A mobile bar counter has a welded frame with two identical rails along its front, one low and one high. Positions are from the rail's middle.
- Posts stand between the two rails at 0 and ±490. The middle one, which the doors close against, stands 16.5 mm further back than the rails.
- The low rail rests on caster plates at ±535. Rails running to the back meet it at 0 and ±535, and meet the high one at ±170 and ±535.
- A sheet skin lies on the front face. It is flat as far as ±630, then curves backward.
- The doorway between the rails leaves each at least 90 mm of height.
- Worst load: a guest leans on the counter above the middle post with 1000 N, which the low rail carries between the casters.
- Damp indoor air.
- 120 a year.

The low rail decides the section. Taken as a simple beam on the casters, 1000 N in the middle gives 1000 × 1070 / 4 = 268 N·m. Square tube of 38.1 mm with 2.1 mm wall has 3310 mm³ with its rounded corners, so the stress is 81 MPa, about a third of what S235 yields at. I use the same tube high up, where the posts halve the span.

Square tube gives flat faces for everything that meets it: posts above or below, rails behind, skin in front. Every joint is then a plain butt with straight welds, with no notching. The middle post overhangs the back of the high rail by 16.5 mm, so there it is welded on three sides only; on the low rail, the rail behind carries the overhang.

The length is 1260 mm, exactly the flat part of the skin; any longer and the ends would push into its curve. Both ends are sawn square. There are no holes, so the rail has no left, right or top, and it is coated with the finished frame.

The part in FreeCAD (millimetres):

```python
"""Front rail."""

import FreeCAD as App
import Part
from FreeCAD import Vector

TOP_W = 1720
TOP_R = 230
OVERHANG = 20
SKIN_X, SKIN_R = TOP_W / 2 - OVERHANG, TOP_R - OVERHANG
TUBE, TUBE_T = 38.1, 2.1  # the frame


def rounded_bar(length, across, radius):
    """Square bar along Z, about its middle, with rounded long edges."""
    bar = Part.makeBox(across, across, length, Vector(-across / 2, -across / 2, -length / 2))
    long_edges = [e for e in bar.Edges if abs(e.CenterOfMass.z) < 0.001]
    return bar.makeFillet(radius, long_edges)


def make_tube(length, wall=TUBE_T, across=TUBE):
    """Square tube along Z, about its middle."""
    return rounded_bar(length, across, wall + 1).cut(rounded_bar(length, across - 2 * wall, 1))


result = make_tube(2 * (SKIN_X - SKIN_R))
Part.show(result)
```
